- The finger piece of a door latch on a laboratory printer: a fingertip draws it down, and the door opens.
- Datum: the door's outer face, at the middle of the stem's place when latched.
- The door's wall is 3 mm thick. Its slot is 14.4 wide and reaches from 4 above the datum to 7.5 below.
- Behind the wall slides a bolt that must move with this piece. It is 4 mm thick there and has two 2.4 mm holes, at x = ±3.5. It is 20 wide and runs between two ribs on the door's back, with 0.1 a side over at least 20 mm of its length.
- Travel 3.5 mm, against a 3 N spring that pushes up.
- The pair must slide freely on the wall without rattling.
- Seen and touched daily, with gloves; wiped with disinfectant.
- Quantity: 400 a year.

The slot is 11.5 mm high and the travel 3.5, so the stem is 8 mm high: the slot's ends then stop the slide both ways. At 14 mm wide it has 0.2 a side. That alone would let it turn by about 5° in mid-travel; the ribs beside the bolt hold the pair to about 0.6°.

I mill the piece from ABS, which needs no mould. Stem and outline are cut from the back, then the face with its rounded edge.

The stem is 3.25 mm long in a 3 mm wall. The bolt is drawn up against the stem's end and not against the wall, which leaves 0.25 mm of play for sliding.

The finger plate is 30 by 22 and 5 thick, with its edge rounded by 2 mm, large enough for a gloved fingertip. Its middle is 1.5 mm above the stem's. Its height is set by the slot: when latched, its lower edge is 9.5 below the datum and the slot ends at 7.5, so it laps the slot's end by 2 mm. A plate 18 high with the same top edge would end at 5.5 and leave 2 mm open, where disinfectant runs in. Drawn down, the plate still reaches 5 mm past the slot's upper end.

Two 1.7 mm holes from the back, 6.2 deep, take 2.2 mm tapping screws through the bolt. They end about 1.5 mm below the face, so nothing shows.

CAD program (FreeCAD, mm):

```python
"""Catch. The finger slide; the origin is the middle of its stem, on the door's face."""

import FreeCAD as App
import Part
from FreeCAD import Vector

WALL = 3


def pair(dx, y=0, x=0):
    return [(x - dx / 2, y), (x + dx / 2, y)]


CATCH = (30, 22, 5)  # when latched, it laps the lower end of the door's slot by 2
CATCH_V = 124.5
CATCH_STEM = (14, 8)
STEM_V = 123
FLIP = App.Rotation(Vector(1, 0, 0), 180)


def rounded_box(length, width, height, radius, y=0, z=0):
    """A box centred on (0, y), standing on z, with its upright edges rounded."""
    box = Part.makeBox(length, width, height, Vector(-length / 2, y - width / 2, z))
    upright = [e for e in box.Edges if e.BoundBox.ZLength > height / 2]
    return box.makeFillet(radius, upright)


def blind(d, depth):
    """A drilled hole down from z = 0, with the drill's point."""
    bore = Part.makeCylinder(d / 2, depth, Vector(0, 0, -depth))
    point = Part.makeCone(0, d / 2, 0.3 * d, Vector(0, 0, -depth - 0.3 * d))
    return bore.fuse(point)


part = rounded_box(*CATCH, 5, y=CATCH_V - STEM_V)
top = [e for e in part.Edges if e.CenterOfMass.z > CATCH[2] - 0.01]
part = part.makeFillet(2, top)

stem = rounded_box(*CATCH_STEM, WALL + 0.25, 1.5, z=-WALL - 0.25)
part = part.fuse(stem).removeSplitter()

for x, y in pair(7):
    hole = blind(1.7, 6.2)
    hole.Placement = App.Placement(Vector(x, y, -WALL - 0.25), FLIP)
    part = part.cut(hole)

result = part
Part.show(result)
```
